This is the middle housing of a hand-held 400 V test adapter, between a grip head below and a plug end above. Heights start at its seat on the head; angles run anticlockwise from above, front at 270°.

- Head: rim radius 30.7 mm; recess radius 29.1, 4.2 deep. Keys 2.2 wide and 2.6 high on the recess floor, at 45, 135 and 270°, reach in to radius 26.8. Two 2.9 mm screws rise 10 mm from that floor at radius 19.5, 0 and 180°.
- Plug end: flange at height 82.5; skirt radius 26.1, 8 long; lug root 2.4 wide, 6 deep, at 270°. Three such screws reach 11 mm down from height 80.2, radius 19.5, at 54, 126 and 270°.
- Board 48 x 41.5 x 1.6 mm, upright, 7.2 mm before the axis.
- Two 12 mm snap-in lenses, 20 apart, height 15, each showing only its own lamp.
- Five 3.4 mm wires pass, clear of the board.
- 200 N pull, 3 Nm twist; V-0; 5,000 yearly.

Screws at both ends and snap-in lenses want a tough plastic, so I mould the barrel in PA6 V0. A core enters from each end and one slide forms the front with its windows.

The cores meet at a 1.5 mm bulkhead, 38 mm up. From it bosses stand 42 mm both ways, ending at heights 80 and -4, 0.2 mm short of the parts they face, so the screws clamp the rims first. Each boss is cored hollow through the bulkhead and tied to the wall by a 1.5 mm rib.

A 2 mm partition between the lower bosses keeps the wires off the board, which slides in two guides; the wires cross the bulkhead through a 16 mm hole behind it. Two shades separate the lamps.

The spigot is notched for the keys. 3 Nm is 108 N at its wall; on one key alone, bearing on about 1.7 by 2.4 mm, that is 26 MPa, against about 45 for conditioned PA6.

The model, in FreeCAD:

```python
"""Barrel. The seat on the head is at z = 0, and the lenses face -y."""

from math import cos, degrees, radians, sin, sqrt, tan
import FreeCAD as App
import Part
from FreeCAD import Vector

DRAFT = 0.5
SLOPE = tan(radians(DRAFT))
PLAY = 0.15  # a side, between mouldings
NIP = 0.2  # left at the end of a screw boss, so that the screw clamps the housing's rim first
EDGE_R = 0.6
LUG_W = 2.4
SCREW_HOLE = 3.2
PILOT_D = 2.3
PILOT_L = 12.5
SCREW_R = 19.5  # all housing screws stand on this circle
BOSS_D, BOSS_ROOT_D, BOSS_L, RIB_T, RIB_L = 6.4, 8.6, 42, 1.5, 30
HOLLOW_D, HOLLOW_ROOT_D, HOLLOW_L = 4.2, 5.6, 27.5
CARRIER_SCREWS = (54, 126, 270)
HEAD_SCREWS = (0, 180)
BARREL_L, BARREL_R, FOOT_R, FOOT_H, FLARE_H = 82.5, 28.2, 30.7, 1, 8
SPIGOT_R, SPIGOT_L, SPIGOT_BORE_R, FLARE_BORE_R, WAIST_R = 28.8, 4, 27, 26.3, 25.9
WAIST_Z = BOSS_L - SPIGOT_L  # the bore is narrowest here; the bosses stand on both sides of a bulkhead
BULKHEAD_T, PARTITION_T, PASSAGE_D, PASSAGE_Y = 1.5, 2, 16, 9.5
HEAD_KEYS, HEAD_KEY_W, HEAD_KEY_H, HEAD_KEY_PLAY = (45, 135, 270), 2.2, 2.6, 0.1  # uneven, so the head goes on one way only
MOUTH_R = WAIST_R + (BARREL_L - WAIST_Z) * SLOPE
NOTCH_W, NOTCH_STEP, NOTCH_L, PAD_W, PAD_L = 7, 3.2, 6.3, 9.5, 7
OVAL_W, OVAL_H, OVAL_Z = 34.5, 8.5, 68.5  # widths along the wall
FIELD_W, FIELD_H, FIELD_Z = 49.5, 22.5, 48
MARK_D, MARK_Z, RELIEF = 7.5, 29.5, 0.3
LENS_PITCH, LENS_Z, SURROUND_Y, SURROUND_H, POCKET_H, POCKET_DEPTH = 20, 15, 31.5, 15, 12, 2.9
LENS_D = 12
LENS_T = 1.8
LENS_HOLE = 10
LEG_W = 3.2
LENS_SEAT_Y = 24.7
WEDGE_AT, WEDGE_SIZE, WEDGE_H, WEDGE_TAPER, WEDGE_GRIP = 4.8, (1.6, 2.2), 2.2, 2, 0.04  # the grip is a side
BOARD_W = 48
BOARD_T = 1.6
BOARD_Y = -6.4
GUIDE_L, GUIDE_LAP, BOARD_PLAY, BOARD_SIDE_PLAY = 22, 2, 0.2, 0.25
SHADE_X, SHADE_Y, SHADE_L = 4, -18, 31

ORIGIN = Vector(0, 0, 0)
X, Y, Z = Vector(1, 0, 0), Vector(0, 1, 0), Vector(0, 0, 1)


def polar(radius, angle):
    return radius * cos(radians(angle)), radius * sin(radians(angle))


def barrel_radius(z):
    return BARREL_R + (BARREL_L - z) * SLOPE


def polygon_face(points):
    return Part.Face(Part.makePolygon(points + points[:1]))


def turned(*outline):
    """A body of revolution about z from (radius, height) corners."""
    return polygon_face([Vector(r, 0, z) for r, z in outline]).revolve(ORIGIN, Z, 360)


def drafted(radius, z0, z1, slope=SLOPE):
    """A round body that has this radius at z0 and narrows toward z1."""
    return turned((0, z0), (radius, z0), (radius - abs(z1 - z0) * slope, z1), (0, z1))


def tapered(width, depth, length, taper=DRAFT):
    """A block centred on the z axis that stands on z = 0 and narrows upward on all four sides."""
    x, y, lean = width / 2, depth / 2, length * tan(radians(taper))
    wedge = Part.makeWedge(-x, 0, -y, lean - y, lean - x, x, length, y, y - lean, x - lean)
    return wedge.rotated(ORIGIN, X, 90)


def slot(length, width):
    """The outline of a slot in the plane of the lens surround's front, along x and centred on the y axis."""
    x, r, y = (length - width) / 2, width / 2, -SURROUND_Y
    return Part.Wire([
        Part.LineSegment(Vector(-x, y, r), Vector(x, y, r)).toShape(),
        Part.Arc(Vector(x, y, r), Vector(x + r, y, 0), Vector(x, y, -r)).toShape(),
        Part.LineSegment(Vector(x, y, -r), Vector(-x, y, -r)).toShape(),
        Part.Arc(Vector(-x, y, -r), Vector(-x - r, y, 0), Vector(-x, y, r)).toShape(),
    ])


def straight_edges(shape):
    return [e for e in shape.Edges if isinstance(e.Curve, Part.Line)]


def edges_along_y(shape):
    return [e for e in straight_edges(shape) if abs(e.Curve.Direction.y) > 0.999]


def wall_patch(radius, width, height, thickness, corner):
    """A rounded rectangle that lies on a round wall, facing +x, with the wall at the origin."""
    arc = degrees(width / (radius + thickness / 2))
    patch = polygon_face([
        Vector(radius, 0, -height / 2),
        Vector(radius + thickness, 0, -height / 2),
        Vector(radius + thickness, 0, height / 2),
        Vector(radius, 0, height / 2),
    ]).revolve(ORIGIN, Z, arc)
    corners = [e for e in straight_edges(patch) if abs(e.Curve.Direction.z) < 0.001]
    return patch.makeFillet(corner, corners).rotated(ORIGIN, Z, -arc / 2).translated(Vector(-radius, 0, 0))


def on_wall(patch, radius, z, angle, draft=DRAFT):
    """The patch in its place on a drafted wall."""
    return patch.rotated(ORIGIN, Y, -draft).translated(Vector(radius, 0, z)).rotated(ORIGIN, Z, angle)


def pilot(diameter, depth):
    """A drafted pilot hole with a lead-in, running down from z = 0."""
    r, lean = diameter / 2, depth / 2 * SLOPE
    return turned((0, 0), (SCREW_HOLE / 2, 0), (r + lean, -0.8), (r - lean, -depth), (0, -depth))


def screw_boss(wall_r):
    """A hollow boss with a blind pilot hole. It stands on a floor at z = 0, which takes the screw's torque; a rib to the wall takes its pull."""
    rib = tapered(wall_r - SCREW_R, RIB_T, RIB_L).translated(Vector((SCREW_R + wall_r) / 2, 0, 0))
    post = turned((0, 0), (BOSS_ROOT_D / 2, 0), (BOSS_D / 2, BOSS_L), (0, BOSS_L))
    hollow = turned((0, 0), (HOLLOW_ROOT_D / 2, 0), (HOLLOW_D / 2, HOLLOW_L), (0, HOLLOW_L))
    return (
        rib.fuse(post.translated(Vector(SCREW_R, 0, 0)))
        .cut(hollow.translated(Vector(SCREW_R, 0, 0)))
        .cut(pilot(PILOT_D, PILOT_L).translated(Vector(SCREW_R, 0, BOSS_L)))
        .removeSplitter()
    )


def barrel_bore():
    """The room inside the barrel, drafted both ways from its waist, with a groove behind each lens as a flat seat for its barbs"""
    bore = turned((0, -SPIGOT_L), (SPIGOT_BORE_R + SPIGOT_L * SLOPE, -SPIGOT_L), (SPIGOT_BORE_R, 0), (FLARE_BORE_R, FLARE_H),
                  (WAIST_R, WAIST_Z), (MOUTH_R, BARREL_L), (0, BARREL_L))
    top = LENS_Z + LENS_D / 2 + 0.5
    length = top + SPIGOT_L
    groove_y = (top - LENS_Z) * SLOPE - LENS_SEAT_Y + LENS_HOLE / 2
    groove = tapered(LEG_W + 4 * PLAY + 2 * length * SLOPE, LENS_HOLE + 2 * length * SLOPE, length)
    for side in (-1, 1):
        bore = bore.fuse(groove.translated(Vector(side * LENS_PITCH / 2, groove_y, -SPIGOT_L)))
    return bore.removeSplitter()


lenses = [(side * LENS_PITCH / 2, LENS_Z) for side in (-1, 1)]
barrel = turned((0, -SPIGOT_L), (SPIGOT_R - SPIGOT_L * SLOPE, -SPIGOT_L), (SPIGOT_R, 0), (FOOT_R, 0), (FOOT_R, FOOT_H),
                (barrel_radius(FLARE_H), FLARE_H), (BARREL_R, BARREL_L), (0, BARREL_L))
flare_edge = min(barrel.Edges, key=lambda e: e.CenterOfMass.distanceToPoint(Vector(0, 0, FLARE_H)))
barrel = barrel.makeFillet(10, [flare_edge])

# Sunk oval and label field, two raised round marks, a raised pad round the notch
for width, height, z, corner in ((OVAL_W, OVAL_H, OVAL_Z, 4), (FIELD_W, FIELD_H, FIELD_Z, 1)):
    floor_r = barrel_radius(z) - RELIEF
    barrel = barrel.cut(on_wall(wall_patch(floor_r, width, height, 2 * RELIEF, corner), floor_r, z, -90))
marks = [Part.makeCylinder(MARK_D / 2, SURROUND_Y / 2, Vector(x, -SURROUND_Y, MARK_Z), Y) for x, _ in lenses]
pad = Part.makeBox(PAD_W, SURROUND_Y / 2, 2 * PAD_L, Vector(-PAD_W / 2, -SURROUND_Y, BARREL_L - PAD_L))
pad = pad.makeFillet(2, edges_along_y(pad))
raised = drafted(barrel_radius(0) + RELIEF, 0, BARREL_L)
for shape in marks + [pad]:
    barrel = barrel.fuse(shape.common(raised))
barrel = barrel.removeSplitter()

# Lens surround, with a pocket between its two rings
spread = 2 * 12 * tan(radians(3))
surround = Part.makeLoft([
    slot(LENS_PITCH + SURROUND_H, SURROUND_H).translated(Vector(0, 0, LENS_Z)),
    slot(LENS_PITCH + SURROUND_H + spread, SURROUND_H + spread).translated(Vector(0, 12, LENS_Z)),
], True)
barrel = barrel.fuse(surround)
front = min(barrel.Faces, key=lambda f: f.CenterOfMass.y)
barrel = barrel.makeFillet(EDGE_R, front.Edges)
pocket_x = LENS_PITCH / 2 - sqrt((SURROUND_H / 2) ** 2 - (POCKET_H / 2) ** 2)
pocket_waist = LENS_PITCH / 2 - SURROUND_H / 2
top_left, top_right, right, bottom_right, bottom_left, left = [
    Vector(x, -SURROUND_Y, LENS_Z + z)
    for x, z in ((-pocket_x, POCKET_H / 2), (pocket_x, POCKET_H / 2), (pocket_waist, 0),
                 (pocket_x, -POCKET_H / 2), (-pocket_x, -POCKET_H / 2), (-pocket_waist, 0))
]
pocket = Part.Face(Part.Wire([
    Part.LineSegment(top_left, top_right).toShape(),
    Part.Arc(top_right, right, bottom_right).toShape(),
    Part.LineSegment(bottom_right, bottom_left).toShape(),
    Part.Arc(bottom_left, left, top_left).toShape(),
])).extrude(Vector(0, POCKET_DEPTH, 0))
pocket = pocket.makeFillet(0.4, edges_along_y(pocket))
barrel = barrel.cut(pocket).cut(barrel_bore())
for x, z in lenses:
    barrel = barrel.cut(Part.makeCylinder(LENS_HOLE / 2, 14, Vector(x, -SURROUND_Y, z), Y))
    barrel = barrel.cut(Part.makeCylinder(LENS_D / 2 + PLAY, LENS_T, Vector(x, -SURROUND_Y, z), Y))

# Keyways for the lenses' wedges
keyway = tapered(
    2 * WEDGE_AT + WEDGE_SIZE[0] + 2 * PLAY, WEDGE_SIZE[1] - 2 * WEDGE_GRIP, WEDGE_H + 2 * PLAY, WEDGE_TAPER
).rotated(ORIGIN, X, -90)
for x, z in lenses:
    barrel = barrel.cut(keyway.translated(Vector(x, LENS_T - SURROUND_Y, z)))

# Notch for the plug front's lug
step_z = BARREL_L - NOTCH_STEP
lug_slot = (
    Part.Face(slot(2 * NOTCH_L, LUG_W + 2 * PLAY))
    .extrude(Vector(0, 8, 0))
    .rotated(ORIGIN, Y, 90)
    .translated(Vector(0, 0, BARREL_L))
)
notch = Part.makeBox(NOTCH_W, 8, 2 * NOTCH_STEP, Vector(-NOTCH_W / 2, -SURROUND_Y, step_z))
notch = notch.makeFillet(0.5, edges_along_y(notch)).fuse(lug_slot).removeSplitter()
step_edges = [
    e for e in edges_along_y(notch)
    if abs(e.CenterOfMass.x) < LUG_W and abs(e.CenterOfMass.z - step_z) < 0.01
]
notch = notch.makeFillet(1.5, step_edges)
barrel = barrel.cut(notch)

# Notches in the spigot for the head's keys
key_notch_w = HEAD_KEY_W + 2 * HEAD_KEY_PLAY
key_notch = Part.makeBox(2 * SPIGOT_L, key_notch_w, HEAD_KEY_H + NIP,
                         Vector(SPIGOT_R - SPIGOT_L, -key_notch_w / 2, -SPIGOT_L))
for a in HEAD_KEYS:
    barrel = barrel.cut(key_notch.rotated(ORIGIN, Z, a))

# Bulkhead with a passage for the wires, and the screw bosses that stand on it
bulkhead = Part.makeCylinder(WAIST_R + 1, BULKHEAD_T, Vector(0, 0, WAIST_Z))
bulkhead = bulkhead.cut(Part.makeCylinder(PASSAGE_D / 2, BULKHEAD_T, Vector(0, PASSAGE_Y, WAIST_Z)))
for a in CARRIER_SCREWS + HEAD_SCREWS:
    x, y = polar(SCREW_R, a)
    bulkhead = bulkhead.cut(Part.makeCylinder(HOLLOW_ROOT_D / 2, BULKHEAD_T, Vector(x, y, WAIST_Z)))
barrel = barrel.fuse(bulkhead)
carrier_boss = screw_boss(WAIST_R + 1)
head_boss = carrier_boss.rotated(ORIGIN, X, 180)
for boss, angles in ((carrier_boss, CARRIER_SCREWS), (head_boss, HEAD_SCREWS)):
    for a in angles:
        barrel = barrel.fuse(boss.rotated(ORIGIN, Z, a).translated(Vector(0, 0, WAIST_Z)))

# A partition joins the two lower bosses and keeps the wires off the board
partition_end = PARTITION_T / 2 - BOSS_L * SLOPE
partition_x = SCREW_R - HOLLOW_ROOT_D / 2 - 0.1
partition = polygon_face([
    Vector(-partition_x, y, z)
    for y, z in ((-PARTITION_T / 2, WAIST_Z), (-partition_end, WAIST_Z - BOSS_L),
                 (partition_end, WAIST_Z - BOSS_L), (PARTITION_T / 2, WAIST_Z))
]).extrude(Vector(2 * partition_x, 0, 0))
barrel = barrel.fuse(partition)

# Two shades keep each lamp's light from the other lens
shade_w = WAIST_R + 1 + SHADE_Y
shade = tapered(RIB_T, shade_w, SHADE_L).rotated(ORIGIN, X, 180)
for side in (-1, 1):
    barrel = barrel.fuse(shade.translated(Vector(side * SHADE_X, SHADE_Y - shade_w / 2, WAIST_Z)))

# Board guides
middle = BOARD_Y - BOARD_T / 2
half = BOARD_T / 2 + BOARD_PLAY + RIB_T - 0.1
guide_points = [
    Vector(BOARD_W / 2 + x, middle + y, WAIST_Z)
    for x, y in ((-GUIDE_LAP, half), (-GUIDE_LAP, -half), (-0.5, -half), (1, -half - 2), (GUIDE_LAP, -half), (GUIDE_LAP + 1, half))
]
guide_root = Part.makePolygon(guide_points + guide_points[:1])
guide_end = guide_root.makeOffset2D(-GUIDE_L * SLOPE, join=2).Wires[0].translated(Vector(0, 0, -GUIDE_L))
guide = Part.makeLoft([guide_root, guide_end], True)
barrel = barrel.fuse(guide).fuse(guide.mirror(ORIGIN, X))
board_slot = tapered(
    BOARD_W + 2 * BOARD_SIDE_PLAY + 2 * GUIDE_L * SLOPE, BOARD_T + 2 * BOARD_PLAY + 2 * GUIDE_L * SLOPE, GUIDE_L
).translated(Vector(0, middle, WAIST_Z - GUIDE_L))
barrel = barrel.cut(board_slot)

result = barrel.removeSplitter()
Part.show(result)
```
